This part is the left pivot of an ice maker's water tray and tells two switches when the tray is level and when it has turned 116°. Distances run along the tray's axis from the outer face of a fixed plastic bearing, which is 5.5 mm long with a bore of 10.1 to 10.2 mm: the tray's hub ends 10.3 mm inward, with a socket 7.15 mm across, 5.15 mm between horizontal flats and 10 mm deep, a 2.9 mm tapping screw comes down through the hub 14.3 mm inward to press on what the socket holds, and the switch levers lie 3.7 mm outward, tripping at 11.2 mm forward and 16.9 mm down from the axis (level) and at 19.9 mm back and 3.3 mm up (turned). The tray may run on 4° past either switch, whose lever allows 2.5 mm more; the load is 4 N, the place is damp and can't be oiled, and 100,000 are made a year.

A pivot that runs dry in a plastic bearing, and rubs on switch levers, should be acetal. One moulding combines pivot, drive and cam, so once it is fitted the switches can't lose their setting to the tray.

The journal is 10 mm, tapering slightly inward, and has about 0.3 mm of play in the bearing. A 12 mm shoulder stops 0.5 mm short of the bearing's face. The stem is 7 mm across with flats 5 mm apart, so it enters the hub only the right way or half a turn out, and the fitter must check that the flag points down. The hub's screw then presses on the upper flat, which keeps the cam from sliding out and takes up the flats' 0.15 mm of play.

The flag is 6 mm wide and points 25° ahead of straight down when the tray is level. Its two sides work the two switches. It reaches 24 mm from the axis, 4 mm past the levers' line at 20 mm. A 4° overrun moves it 20 × tan 4° = 1.4 mm, within the levers' 2.5 mm.

A 6 mm core hollows the journal to a 2 mm wall, which avoids sink marks on the running face.

The part in FreeCAD (millimetres):

```python
"""Cam, drawn with the tray level. x = 0 is the tray's middle and +x points inward; the bearing's outer face is at x = -118.3. y runs back and z up from the tray's axis."""

from math import radians, tan
import FreeCAD as App
import Part
from FreeCAD import Vector

WALL = 2.5
DRAFT = 0.6
HUB_END = 108
STEM_END = 98.5
STEMS = {-1: (7, 5), 1: (9, 6.4)}
CHEEK_X = 112.8
CHEEK_OUT = CHEEK_X + WALL
CAM_R, FLAG_R, FLAG_W, FLAG_AT, JOURNAL, CAM_X = 7, 20, 6, 245, 10, CHEEK_OUT + 6.7  # the cam's flag works both switches
X_AXIS = Vector(1, 0, 0)


def lean(height, angle=DRAFT):
    return abs(height) * tan(radians(angle))


def peg(x, d, length, draft=DRAFT):
    """A pin of diameter d at its root, narrowing along its way."""
    return Part.makeCone(d / 2, d / 2 - lean(length, draft), length, Vector(x, 0, 0), X_AXIS)


def flatted(size, root, tip):
    """A shaft with two flats, pointing at the tray."""
    length = root - tip
    half_root = size[1] / 2
    half_tip = half_root - lean(length)
    outline = Part.makePolygon([
        Vector(-root, -9, -half_root),
        Vector(-tip, -9, -half_tip),
        Vector(-tip, -9, half_tip),
        Vector(-root, -9, half_root),
        Vector(-root, -9, -half_root),
    ])
    flats = Part.Face(outline).extrude(Vector(0, 18, 0))
    return peg(-root, size[0], length).common(flats)


flag = Part.makeBox(2.5, FLAG_R + 4, FLAG_W, Vector(-CAM_X - 1.25, 0, -FLAG_W / 2))
flag = flag.makeFillet(1, [e for e in flag.Edges if e.BoundBox.XLength > 1])
flag = flag.rotated(Vector(-CAM_X, 0, 0), X_AXIS, FLAG_AT)

disc = Part.makeCylinder(CAM_R, 2.5, Vector(-CAM_X - 1.25, 0, 0), X_AXIS)
result = (
    disc.fuse(flag)
    .fuse(peg(-CAM_X, JOURNAL + 2, CAM_X - CHEEK_OUT - 3.5))
    .fuse(peg(-CAM_X, JOURNAL, CAM_X - HUB_END))
    .fuse(flatted(STEMS[-1], HUB_END, STEM_END))
    .cut(peg(-CAM_X - 2, 6, CAM_X - HUB_END, 1))
    .cut(peg(-HUB_END - 2, 2.2, 8.5, 1))
    .removeSplitter()
)
Part.show(result)
```
